- Contact under a robot vacuum, through which its dock charges it: 19 V, 0.6 A. 200,000 a year.
- Datum: the centre of a flat plastic plinth on the underside, 24 mm wide and 26 mm long, 9.4 mm above the floor.
- The dock's sprung contact presses from below, 9 mm above the floor. It lands up to 6 mm to either side and 7 mm fore or aft of centre, and slides as the robot drives on.
- The plastic is 3.6 mm thick here. Two slots pass through it, each 6.6 × 1.3 mm, centred 10.1 mm fore and aft of the datum.
- A lead must be joined to the contact inside the robot.
- Damp floors and mop water reach it.

The contact has to cover the landing zone, pass current through the floor and stay put, so I make all of it from one strip.

- **Plate:** 16 × 19 mm covers the 12 × 14 mm zone with a margin. At 0.4 mm thick, its face lies exactly 9 mm above the floor.
- **Tabs:** one at each end, 6 mm wide, rises through its slot. Folded inward over the 3.6 mm of plastic, the two clamp the plate without screws or glue. One also takes the lead.
- **Bends:** the inner radius equals the thickness, which mild steel takes without cracking. Rounded plate corners of 2.5 mm leave nothing to catch on a carpet.
- **Process:** a progressive die blanks DC01 at this number and bends the tabs upright, 7.5 mm tall from the contact face. Nickel plating follows, so that the cut edges are covered too and the sliding face stays conductive in the damp. The tabs are folded over only once they are through their slots; the nickel may crack at that last fold, which lies inside the robot.

The part in OpenSCAD (millimetres):

```openscad
// Charging pad. Contact plate; its two tabs pass through the chassis and are folded over inside.
// Drawn as fitted, z up. The origin is the centre of the contact face, 0.4 below the datum on the plinth.

$fn = 96;

WALL = 3;
BELLY = 10;  // ground clearance
FLOOR = BELLY + WALL;
PAD_W = 16;
PAD_L = 19;
PAD_R = 2.5;
PAD_T = 0.4;
PAD_TAB = 6;
PLINTH_Z = 9.4;

folded = true;

half = PAD_L / 2;
rise = FLOOR - PLINTH_Z + PAD_T;
fold = 3;
reach = half + 2 * PAD_T;
top = rise - PAD_T + 0.75 * PI * PAD_T + fold;

// Points of an arc around a centre, from one angle to another.
function arc(centre, r, start, end, steps = $fn / 4) =
    [for (i = [0:steps])
        let (a = start + (end - start) * i / steps)
        centre + r * [cos(a), sin(a)]];

// Side view of the right tab, in (y, z).
module tab() {
    lower = [half, 2 * PAD_T];
    upper = [half, rise - PAD_T];
    if (folded)
        polygon(concat(
            [[half - 1, 0]],
            arc(lower, 2 * PAD_T, -90, 0),
            arc(upper, 2 * PAD_T, 0, 90),
            [[half - fold, rise + PAD_T], [half - fold, rise]],
            arc(upper, PAD_T, 90, 0),
            arc(lower, PAD_T, 0, -90),
            [[half - 1, PAD_T]]
        ));
    else
        polygon(concat(
            [[half - 1, 0]],
            arc(lower, 2 * PAD_T, -90, 0),
            [[reach, top], [reach - PAD_T, top]],
            arc(lower, PAD_T, 0, -90),
            [[half - 1, PAD_T]]
        ));
}

module plate() {
    linear_extrude(PAD_T)
        offset(r = PAD_R)
            square([PAD_W - 2 * PAD_R, PAD_L - 2 * PAD_R], center = true);
}

union() {
    plate();
    for (side = [0, 1])
        mirror([0, side, 0])
            rotate([90, 0, 90])
                linear_extrude(PAD_TAB, center = true)
                    tab();
}
```
